Design the fixed tube that leads cables up through a robot's base joint and keeps the joint's grease away from them. Heights run upward from its seat on the underside of the base.

- Base: a 50 H7 bore from 0 to 16 with a tapered mouth, four M4 threads on a 68 circle, and an 82 mm recess below the seat. Grease stands above the bore.
- Around the tube: gears with a 56 mm clear bore, turning at up to 1,050 rpm.
- Top: a lip seal for a 50 mm shaft, its lip at 154, turning with the robot at 170°/s. A deck lies at 162; stay below it.
- Inside: two plastic liners, pressed in from the ends, need a 42 mm bore.

The tube goes in from below, through the seal. It carries only the rubbing of the cables. We build 400 robots a year.

Both a static seal and a running seal sit on the outside, so the tube is turned from C45 bar in one piece with its flange. The lip moves at only 2.97 rad/s × 25 mm = 0.07 m/s, so its track isn't hardened.

The outside is 49.98 mm, which leaves 3 mm to the turning gears. With the 42 mm bore the wall is 4 mm, and 2.4 under the O-ring groove. That groove lies 8 mm above the seat, inside the base's bore, and squeezes a 2 mm cord by 22%.

The tube ends at 160, below the deck. Its last 2.1 mm tapers by 1.2 mm on the radius, so the lip slides on without being cut and then rests on the full diameter. The flange, 78 × 5 mm, fits the recess and has four 4.5 mm holes.

CAD program (CadQuery, mm):

```python
"""J1 tube."""

import cadquery as cq

CLEAR = {3: 3.4, 4: 4.5, 5: 5.5, 6: 6.6, 8: 9, 10: 11, 12: 13.5}
PLAY = 0.02  # off a spigot, H7/h6
LEAD = 0.5
GLAND_DEPTH = 1.55
GLAND_W = 2.7
RAMP, RAMP_L = 1.2, 2.08  # the 30 degree lead-in over which an O-ring or a lip goes on
DECK_Z = 88
J1_MOTOR_Z = 252
J1_TUBE_D = 50
BOLT_SIZE, BOLT_GRIP, BOLT_CIRCLE_D = 4, 5, 68
J1_TUBE_Z = DECK_Z + 2


def spigot(d):
    """The radius of what slides into a bore of d."""
    return (d - PLAY) / 2


J1_TUBE_BORE = 42
J1_TUBE_L = J1_MOTOR_Z - J1_TUBE_Z - 2
FLANGE_D = 78
GROOVE_Z = 8

bore_r = J1_TUBE_BORE / 2
flange_r = FLANGE_D / 2
spigot_r = spigot(J1_TUBE_D)

section = [
    (bore_r + LEAD, -BOLT_GRIP),
    (flange_r - LEAD, -BOLT_GRIP),
    (flange_r, -BOLT_GRIP + LEAD),
    (flange_r, 0),
    (spigot_r, 0),
    # O-ring groove
    (spigot_r, GROOVE_Z - GLAND_W / 2),
    (spigot_r - GLAND_DEPTH, GROOVE_Z - GLAND_W / 2),
    (spigot_r - GLAND_DEPTH, GROOVE_Z + GLAND_W / 2),
    (spigot_r, GROOVE_Z + GLAND_W / 2),
    # lead-in and top of the bore
    (spigot_r, J1_TUBE_L - RAMP_L),
    (spigot_r - RAMP, J1_TUBE_L),
    (bore_r + LEAD, J1_TUBE_L),
    (bore_r, J1_TUBE_L - LEAD),
    (bore_r, -BOLT_GRIP + LEAD),
]

holes = (
    cq.Workplane("XY", origin=(0, 0, -BOLT_GRIP))
    .polarArray(BOLT_CIRCLE_D / 2, 45, 360, 4)
    .circle(CLEAR[BOLT_SIZE] / 2)
    .extrude(BOLT_GRIP)
)

result = (
    cq.Workplane("XZ")
    .polyline(section)
    .close()
    .revolve(360, (0, 0, 0), (0, 1, 0))
    .cut(holes)
)
```
